The back gauge of a press brake has finger holders that the operator loosens, slides sideways and clamps again on a beam. This part guides them and keeps a loosened holder from coming off.

Measured from the machine's middle:

- Two blocks on the beam support it. They are 30 mm thick, centred 1,150 mm to the left and right, with 40 mm bores. An M10 set screw in the back of each block clamps it.
- The holders have 41 mm bores and must slide freely anywhere between the blocks.
- It is pushed in from one side, through both blocks and the holders.
- The machine's side frames are 2,480 mm apart, and the gauge travels between them.
- A hand may press on it with 300 N at any point.
- It works indoors and is handled often.
- One per machine, 150 a year.

Since it goes in from one end through every bore, it can have no collar or step larger than 40 mm. A plain round bar of one diameter does everything, except that 41 mm holders drag on it near the middle.

I turn it to 39.94 mm from C45 bar. That slips through the 40 mm bores of the blocks, whose set screws then keep it from creeping endwise, and leaves the holders about 1 mm of play, or 0.53 mm on each side. Under its own weight of 0.0965 N/mm the bar sags 1.27 mm between the blocks, so near the middle it lies on a holder, which rests on the beam. It presses there with up to 108 N/mm × 0.74 mm = 80 N. With a friction of 0.2 in the bore and on the beam, that adds 32 N to the push: the holder drags a little there, but a hand still moves it and it doesn't jam. Still, that isn't sliding freely, so the need is missed near the middle. The holders' bores must be opened to 44 mm: that leaves 2.03 mm on each side, more than the bar sags. At 2,360 mm long it stands 15 mm out of each block and stays 60 mm short of each side frame. A 2 mm chamfer at both ends helps it find the next bore.

The worst hand load is at the middle of the 2,270 mm between the blocks. The stress there is 300 × 2,270 / 4 / 6,255 mm³ = 27 MPa, and the bar's own weight adds 0.0965 × 2,270² / 8 / 6,255 mm³ = 10 MPa. Together that is 37 MPa, far below what C45 stands. The bar gives 2.8 mm under the hand and springs back. The surface is blackened, which adds no thickness to speak of in a sliding fit.

CAD program (OpenSCAD, mm):

```openscad
// Finger bar. z runs to the machine's right, from 0 at its middle.

$fn = 96;

beam_half = 1180;
bar_d = 40;
chamfer = 2;

// Cylinder on the z axis from z0 to z1, with both ends chamfered by c.
module chamfered_disc(d, z0, z1, c) {
    r = d / 2;
    rotate_extrude()
        polygon([
            [0, z0],
            [r - c, z0],
            [r, z0 + c],
            [r, z1 - c],
            [r - c, z1],
            [0, z1]
        ]);
}

chamfered_disc(bar_d - 0.06, -beam_half, beam_half, chamfer);
```
